This shaft joins a fan motor's rotor to its impeller. Positions are from the motor's mounting face, forward positive. The impeller has a 6 mm bore with a flat (5.5 mm across it) that starts forward of +9 mm, the bore behind it being round, and an M6 × 1 nut drawn to 1 N·m; the thread runs from 10 to 20 mm, where the shaft ends. The impeller seats on a size 5 DIN 6799 clip whose front is at −1.1 mm. Behind the clip lies a 0.5 mm shim with a 6 mm bore, which must rest on the front bearing's inner ring at −2.3 mm. Two bearings with 8 mm bores occupy −2.3 to −9.3 and −26.5 to −33.5 mm, and the shaft enters both from the rear. A brass hub with a 6.000 mm bore sits from −33.5 to −39.5 mm. Loads are 30 N sideways at +10 mm, 0.11 N·m and 28 N of bearing preload. We need 300,000 a year for dry rooms.

Every diameter in front of the bearings must pass through them, and the hub's bore is smaller than theirs, so the shaft is thickest in the middle and steps down both ways. That suits cold forming from wire. The thread and clip groove are rolled, and only the journal and hub seat are ground. I choose 420 stainless because the front end stays exposed.

The journal is 7.995 mm, a sliding fit in both bearings. Its front cone ends 0.4 mm inside the front bearing, so the shim always lies on the ring and never on the shaft.

The 5 mm groove is the weakest section in bending: 30 N × 11.9 mm / 12.3 mm³ = 29 MPa. The nut's pull of about 830 N adds 42 MPa, and the sum is still low for this steel.

At the rear, a 6.015 mm seat gives 0.015 mm of interference in the hub, and the journal's end stops the press. A flat 0.5 mm deep and 11 mm long drives the impeller.

The model, in CadQuery:

```python
"""Shaft. z runs forward from the motor's mounting face; the flat lies toward -x."""

import math
import cadquery as cq

BEARING_W = 7
FRONT_BEARING_Z = -2.3  # its front face
BEARING_SPAN = 24.2
MAGNET_Z = -18  # its front face, level with the cup's rim
ROTOR_T = 0.91
ROTOR_DEPTH = 20
HUB_HEAD_H = 0.6
HUB_BORE = 6  # H6
HUB_PRESS = 0.015  # p6, with retaining compound: the brass stays elastic (270 MPa), and the fit alone carries 4 N m
SHAFT_D = 6
SHAFT_TIP = 20
FLAT_L = 11
FLAT_DEPTH = 0.5
TIP_CHAMFER = 0.7
CENTRE_D = 2.2  # 60 degree centre hole
JOURNAL_D = 7.995  # h5
SHAFT_CHAMFER = 0.3
SHAFT_CONE = 1  # from the journal down to the output end
SHAFT_SETBACK = 0.4  # the cone ends inside the bearing, so the shim always lies on the ring
SHIM_T = 0.5
CLIP_T = 0.7
CLIP_GROOVE_D = 5
CLIP_GROOVE_W = 0.8
REAR_BEARING_Z = FRONT_BEARING_Z - BEARING_SPAN
HUB_Z = REAR_BEARING_Z - BEARING_W
ROTOR_FLOOR_Z = MAGNET_Z - ROTOR_DEPTH
HUB_SEAT = HUB_Z - ROTOR_FLOOR_Z
HUB_L = HUB_SEAT + ROTOR_T + HUB_HEAD_H
SHAFT_END = HUB_Z - HUB_L
SHAFT_STEP = FRONT_BEARING_Z - SHAFT_SETBACK
CLIP_Z = FRONT_BEARING_Z + SHIM_T
GROOVE_Z = CLIP_Z + CLIP_T  # the flank that the clip bears on


def tan(degrees):
    return math.tan(math.radians(degrees))


end, journal, seat, c = SHAFT_D / 2, JOURNAL_D / 2, (HUB_BORE + HUB_PRESS) / 2, SHAFT_CHAMFER
profile = [
    (0, SHAFT_END),
    (seat - c, SHAFT_END),
    (seat, SHAFT_END + c),
    (seat, HUB_Z),
    (journal, HUB_Z),
    (journal, SHAFT_STEP - SHAFT_CONE),
    (end, SHAFT_STEP),
    (end, GROOVE_Z - CLIP_GROOVE_W),
    (CLIP_GROOVE_D / 2, GROOVE_Z - CLIP_GROOVE_W),
    (CLIP_GROOVE_D / 2, GROOVE_Z),
    (end, GROOVE_Z),
    (end, SHAFT_TIP - TIP_CHAMFER),
    (end - TIP_CHAMFER, SHAFT_TIP),
    (CENTRE_D / 2, SHAFT_TIP),
    (0, SHAFT_TIP - CENTRE_D / 2 / tan(30)),
]
shaft = cq.Workplane("XZ").polyline(profile).close().revolve(360, (0, 0, 0), (0, 1, 0))
flat = cq.Workplane("XY", origin=(-end, 0, SHAFT_TIP)).rect(2 * FLAT_DEPTH, SHAFT_D).extrude(-FLAT_L)

result = shaft.cut(flat)
```
